- Bed of an enclosed clean-room linear slide; 300 a year.
- Datum: middle of the underside; y toward the motor, z up.
- Two guide rails, 12 wide, 270 long: x ±31, centred on y −52, undersides at z 27, eleven M3 each at 25 pitch. Up to 1,160 N per guide block.
- Motor-end bearing seat, same plane: M5 at x ±37.5, y 93 and 111; 5 mm pins at y 102, the one at −x a diamond pin with a collar 7 wide and 2 thick, sunk below the plane.
- Far bearing block, same plane: M5 at x ±35.5, y −208.5 and −218.5.
- Screw parts hang to z 8 within x ±24.
- Motor and its mounting plate: 60 square, from y 88 to 202, axis z 32.5; leads reach x −41.
- Machine bed: M5 at x ±38, y 0, ±100, ±200; 5 H7 at x 38, y ±150.
- Side covers on x ±50: M3 at z 36, y 0, ±185; a 2 mm sealing cord behind each at z 30.5.
- End plates at y ±225: M4 at x ±41.5, z 6.5 (motor end) and 23.
- Sensors: M3 at z 47, x 47.5, y −118, −16 and 14, each ±4. Lead sockets: M3 at z 47, x ±47.5, y 149 ±4. Earth screw: M4 at x 38, y 218.

The section hardly changes over 450 mm, so I extrude it in 6063-T6 and mill only what locates or must clear. A trough 50 wide with a 7 mm floor takes the hanging screw parts. The ledges beside it carry the rails, over closed chambers 16 wide that save weight. A block's 1,160 N on 33 mm of the 8 mm chamber roof bends it to about 13 MPa.

Rail seats and bearing pads are one milled plane at z 27. It leaves a 1.2 mm shoulder outside each rail; both shoulders come from one set-up, so the rails lie parallel.

The motor reaches down to z 2.5, so its bay is milled to a 2 mm floor. This floor is weak, and it relies on a flat machine bed. With the floor bolted down, the weakest place is beside it: the bay cuts 3 mm into both chambers, so there the ledges and walls, with the motor-end bearing seat, stand on only 1.7 mm of metal between chamber and T-slot. One ledge is cut away beside the motor for its leads. The bed holes are blind, which keeps the body shut. Walls 5 thick rise to z 47 for covers and sensors.

CAD program (CadQuery, mm):

```python
"""Base profile."""

from math import radians, tan
import cadquery as cq

PITCH = {3: 0.5, 4: 0.7, 5: 0.8, 6: 1, 16: 1.5}
DRILL_POINT = 140
LEAD_IN = 0.3
DOWEL_D = 5
GRIP_D = 4.98
COLLAR_SEAT_D = 8
COLLAR_SINK = 2.2
DIE_R = 0.4  # smallest corner of an extrusion
STROKE = 100
OVERTRAVEL = 20  # at each end, up to the buffers
MID_STROKE_Y = -52
FIRST_Y, LAST_Y = MID_STROKE_Y - STROKE / 2, MID_STROKE_Y + STROKE / 2
BODY_L = 450
END_Y = BODY_L / 2
SIDE_SCREW_Z, SIDE_SCREW_PITCH = 36, 185
SIDE_SCREW_Y = [-SIDE_SCREW_PITCH, 0, SIDE_SCREW_PITCH]
BASE_W, BASE_R = 100, 5
T_SLOT_Z, T_SLOT_MOUTH = 19, 3.4
T_SLOT_LIP, T_SLOT_W, T_SLOT_DEPTH = 1.5, 5.8, 4.3  # takes ISO 4032 M3 nuts
FLOOR_Z, TROUGH_X = 7, 25
LEDGE_Z, SEAT_Z = 28.2, 27  # ledge as extruded and as milled
WALL_X, WALL_Z = 45, 47
CHAMBER_X, CHAMBER_FLOOR, CHAMBER_TOP = (28, 44), 12, 19
CORD_Z = 30.5
CORD_GROOVE_W = 2.4
CORD_GROOVE_DEPTH = 1.6
RAIL_SHOULDER_R = 4.5
BAY_X, BAY_Y, BAY_Z, BAY_R = 31, 83, 2, 8.5  # motor bay
RELIEF_Y, RELIEF_Z = 122, 18  # the -x ledge is cut away beside the motor, for outlets up to 14 proud and 40 wide
MOUNT_X, MOUNT_PITCH, MOUNT_DEPTH = 38, 100, 8.5  # M5 and 5 H7 holes in the underside, blind to keep the body shut
MOUNT_HOLES = [(s * MOUNT_X, k * MOUNT_PITCH) for s in (1, -1) for k in range(-2, 3)]
MOUNT_DOWELS = [(MOUNT_X, s * 1.5 * MOUNT_PITCH) for s in (1, -1)]
EARTH_AT = (38, 218)
PLATE_LOW_SCREW = (41.5, 23)
DRIVE_LOW_SCREW = (PLATE_LOW_SCREW[0], 6.5)  # below the motor's way out
PLATE_THREAD = 10
RAIL_X = 31
RAIL_W = 12
RAIL_L = 270
RAIL_PITCH = 25
RAIL_Y = MID_STROKE_Y
RAIL_SCREWS = 11
RAIL_SHOULDER_X = RAIL_X + RAIL_W / 2
RAIL_HOLE_Y = [(k - (RAIL_SCREWS - 1) / 2) * RAIL_PITCH for k in range(RAIL_SCREWS)]
RAIL_HOLES = [(s * RAIL_X, RAIL_Y + y) for s in (1, -1) for y in RAIL_HOLE_Y]
SADDLE_Y = (-61, 50)
BUFFER_L = 20
DRIVE_STOP_Y = LAST_Y + OVERTRAVEL + SADDLE_Y[1] + BUFFER_L
IDLE_STOP_Y = FIRST_Y - OVERTRAVEL + SADDLE_Y[0] - BUFFER_L
FOOT_L = 28
SEAT_MID_Y = DRIVE_STOP_Y + FOOT_L / 2
SEAT_SCREW_X, SEAT_SCREW_PITCH = 37.5, 18
SEAT_SCREWS = [(sx * SEAT_SCREW_X, SEAT_MID_Y + sy * SEAT_SCREW_PITCH / 2) for sx in (1, -1) for sy in (1, -1)]
SEAT_DOWELS = [(s * SEAT_SCREW_X, SEAT_MID_Y) for s in (1, -1)]
IDLE_FOOT_HOLES = [(s * 35.5, y) for s in (1, -1) for y in (-5.5, -15.5)]
IDLE_SCREWS = [(x, IDLE_STOP_Y + y) for x, y in IDLE_FOOT_HOLES]
FLAG_L = 28
SMALL_THREAD = 6.5
SENSOR_HOLE_Y = 4
LIMIT_PAST = 2
SENSOR_Y = [FIRST_Y - LIMIT_PAST - FLAG_L / 2, LAST_Y - FLAG_L / 2, LAST_Y + LIMIT_PAST + FLAG_L / 2]  # limit, home, limit
WALL_MID_X = (WALL_X + BASE_W / 2) / 2
SENSOR_HOLES = [(WALL_MID_X, y + s * SENSOR_HOLE_Y) for y in SENSOR_Y for s in (1, -1)]
SOCKET_Y = 149
SOCKET_HOLES = [(sx * WALL_MID_X, SOCKET_Y + sy * SENSOR_HOLE_Y) for sx in (1, -1) for sy in (1, -1)]


def outline(corners, radius=0):
    """A sketch through corners (x, y) or (x, y, radius)."""
    points = [c[:2] for c in corners]
    sketch = cq.Sketch().polygon([*points, points[0]])
    for x, y, *given in corners:
        if r := given[0] if given else radius:
            sketch.reset().vertices(cq.selectors.NearestToPointSelector((x, y, 0))).fillet(r)
    return sketch.reset()


def both_sides(half):
    """The corners of the +x half, followed by their mirror images."""
    return [*half, *[(-x, *rest) for x, *rest in reversed(half)]]


def oblong(x0, y0, x1, y1, radius=0):
    return outline([(x0, y0), (x1, y0), (x1, y1), (x0, y1)], radius)


def on_top(z):
    return cq.Workplane("XY", origin=(0, 0, z))


def on_end(way):
    return cq.Workplane(cq.Plane((0, way * END_Y, 0), (-way, 0, 0), (0, way, 0)))


def on_flank(way):
    return cq.Workplane(cq.Plane((way * BASE_W / 2, 0, 0), (0, way, 0), (way, 0, 0)))


def full_length(sketch):
    return cq.Workplane("XZ", origin=(0, END_Y, 0)).placeSketch(sketch).extrude(BODY_L)


def turned(profile):
    """A body of revolution about z through points (radius, z)."""
    return cq.Workplane("XZ").polyline(profile).close().revolve(360, (0, 0, 0), (0, 1, 0)).val()


def tap_drill(d):
    return round(d - PITCH[d], 2)


def pilot_drill(d):
    return round(d - 0.21, 1)


def point_length(d):
    return d / 2 / tan(radians(DRILL_POINT / 2))


def drilled_depth(d, thread):
    return thread + 2 * PITCH[d]


def tapped_hole(d, thread):
    """A blind thread at its major diameter, with the tap drill's run-out beneath it."""
    r, deep = tap_drill(d) / 2, drilled_depth(d, thread)
    return turned([(0, 0), (d / 2, 0), (d / 2, -thread), (r, -thread), (r, -deep), (0, -deep - point_length(2 * r))])


def grip_hole(d, depth):
    return turned([(0, 0), (d / 2 + LEAD_IN, 0), (d / 2, -LEAD_IN), (d / 2, -depth), (0, -depth)])


def dowel_hole(d, depth):
    """A blind reamed hole with its pilot drill's run-out."""
    r, pilot = d / 2, pilot_drill(d) / 2
    return turned([(0, 0), (r + LEAD_IN, 0), (r, -LEAD_IN), (r, -depth), (pilot, -depth), (pilot, -depth - 1), (0, -depth - 1 - point_length(2 * pilot))])


def drill(body, hole, workplane, points):
    """Takes the hole out of the body at each point of the workplane."""
    return body.copyWorkplane(workplane).pushPoints(points).cutEach(lambda loc: hole.moved(loc), True)


def base_section():
    side = BASE_W / 2
    lip, back, mouth, nut = side - T_SLOT_LIP, side - T_SLOT_DEPTH, T_SLOT_MOUTH / 2, T_SLOT_W / 2
    t_slot = [(side, -mouth), (lip, -mouth), (lip, -nut), (back, -nut), (back, nut), (lip, nut), (lip, mouth), (side, mouth)]
    root, half = side - CORD_GROOVE_DEPTH, CORD_GROOVE_W / 2
    groove = [(side, -half), (root, -half), (root, half), (side, half)]
    return outline(both_sides([(side, 0, BASE_R), *[(x, T_SLOT_Z + z) for x, z in t_slot], *[(x, CORD_Z + z) for x, z in groove],
                               (side, WALL_Z), (WALL_X, WALL_Z, 0), (WALL_X, LEDGE_Z, 0), (TROUGH_X, LEDGE_Z), (TROUGH_X, FLOOR_Z)]), DIE_R)


def rail_seats():
    """The milled plane on the ledges. Each rail lies against its shoulder; both are cut in one set-up, parallel within 0.01."""
    y0, y1, end = RAIL_Y - RAIL_L / 2, RAIL_Y + RAIL_L / 2, END_Y + 10
    return outline(both_sides([(WALL_X, -end), (WALL_X, y0, RAIL_SHOULDER_R), (RAIL_SHOULDER_X, y0),
                               (RAIL_SHOULDER_X, y1), (WALL_X, y1, RAIL_SHOULDER_R), (WALL_X, end)]))


def motor_bay():
    return outline(both_sides([(BAY_X, BAY_Y, BAY_R), (BAY_X, END_Y + 20)]))


def relief():
    inner, outer, end = -TROUGH_X + 10, -CHAMBER_X[1], END_Y + 10
    return outline([(outer, RELIEF_Y, BAY_R), (inner, RELIEF_Y), (inner, end), (outer, end)])


ledge = SEAT_Z - CHAMBER_TOP + 1
chamber = full_length(oblong(CHAMBER_X[0], CHAMBER_FLOOR, CHAMBER_X[1], CHAMBER_TOP, DIE_R))
base = (
    full_length(base_section())
    .cut(chamber)
    .cut(chamber.mirror("YZ"))
    .cut(on_top(SEAT_Z).placeSketch(rail_seats()).extrude(LEDGE_Z - SEAT_Z))
    .cut(on_top(BAY_Z).placeSketch(motor_bay()).extrude(WALL_Z))
    .cut(on_top(RELIEF_Z).placeSketch(relief()).extrude(WALL_Z))
)

seat = on_top(SEAT_Z)
base = (
    base.copyWorkplane(seat).pushPoints(RAIL_HOLES).hole(3, ledge)
    .copyWorkplane(seat).pushPoints([EARTH_AT]).hole(4, ledge)
    .copyWorkplane(seat).pushPoints(SEAT_SCREWS + IDLE_SCREWS).hole(5, ledge)
    .copyWorkplane(seat).pushPoints(SEAT_DOWELS[1:]).hole(COLLAR_SEAT_D, COLLAR_SINK)
)
base = drill(base, grip_hole(GRIP_D, ledge), seat, SEAT_DOWELS[:1])
base = drill(base, grip_hole(GRIP_D, ledge), on_top(SEAT_Z - COLLAR_SINK), SEAT_DOWELS[1:])
base = drill(base, tapped_hole(3, SMALL_THREAD), on_top(WALL_Z), SENSOR_HOLES + SOCKET_HOLES)

underside = cq.Workplane(cq.Plane((0, 0, 0), (1, 0, 0), (0, 0, -1)))
base = drill(base, tapped_hole(5, MOUNT_DEPTH), underside, MOUNT_HOLES)
base = drill(base, dowel_hole(DOWEL_D, MOUNT_DEPTH), underside, MOUNT_DOWELS)

for s, low_screw in ((1, DRIVE_LOW_SCREW), (-1, PLATE_LOW_SCREW)):
    base = base.copyWorkplane(on_flank(s)).pushPoints([(y, SIDE_SCREW_Z) for y in SIDE_SCREW_Y]).hole(3, BASE_W / 2 - WALL_X)
    base = drill(base, tapped_hole(4, PLATE_THREAD), on_end(s), both_sides([low_screw]))

result = base
```
